Needed: the fixed axle on which one roller of a heavy mecanum wheel turns. All positions are from the roller's middle, and both ends are alike.

- Two full complement needle bearings without inner rings, for a 25 mm shaft, sit from 72.5 to 92.5 mm, each with a sealing ring outside it. Their needles run on the axle itself.
- Bronze thrust washers lie outside them.
- The wheel's side plates hold the axle in fork slots 25.1 mm wide, from 100.2 mm to an end wall at 108 mm. The slots are open toward the rim, so that the roller can be changed.
- A hole of 10.5 mm in that end wall takes an M10 × 25 screw, whose head bears at 115 mm.
- The floor pushes the roller toward the wheel's centre with 18.4 kN, acting up to 55 mm from the middle.
- Volume: 864 a year.

The needles run straight on this axle, so it needs a hard, ground surface. Hardened shafting of 25 mm comes with one. Only the ends are machined: faced to 216 mm, chamfered by 0.5 mm and tapped M10.

The length fills the space between the two end walls, so each screw draws its plate against the axle. The screw reaches 18 mm in, and the thread is 21 mm deep.

With the load 55 mm off the middle, the nearer fork takes 18.4 × 159 / 208 = 14 kN. The bearing's centre lies 21.4 mm inside the fork's, which bends the axle with 300 N m. Its section has 1,534 mm³, so the stress is 195 MPa. The drilled core under the thread takes about 1 % off that section.

In the fork the axle presses with 14 kN on 25 × 7.3 mm, or 77 MPa.

The part in FreeCAD (millimetres):

```python
"""Roller axle."""

import FreeCAD as App
import Part
from FreeCAD import Vector

Z = Vector(0, 0, 1)
SIDES = (-1, 1)
AXLE_D = 25
AXLE_L = 216
AXLE_TAP = 21


def drilled(diameter, depth, at, way, pitch=0):
    """A blind hole with its drill's point; with a pitch it is tapped to that depth, and drilled three pitches deeper."""
    core, floor = (diameter - pitch) / 2, depth + 3 * pitch
    tool = Part.makeCylinder(core, floor, at, way)
    tool = tool.fuse(Part.makeCone(core, 0, 0.6 * core, at + way * floor, way))
    if pitch:
        tool = tool.fuse(Part.makeCylinder(diameter / 2, depth, at, way))
    return tool.removeSplitter()


r, half = AXLE_D / 2, AXLE_L / 2
part = Part.makeCylinder(r, AXLE_L, Vector(0, 0, -half))
part = part.makeChamfer(0.5, [e for e in part.Edges if isinstance(e.Curve, Part.Circle)])
for s in SIDES:
    part = part.cut(drilled(10, AXLE_TAP, Vector(0, 0, s * half), Z * -s, 1.5))

result = part
Part.show(result)
```
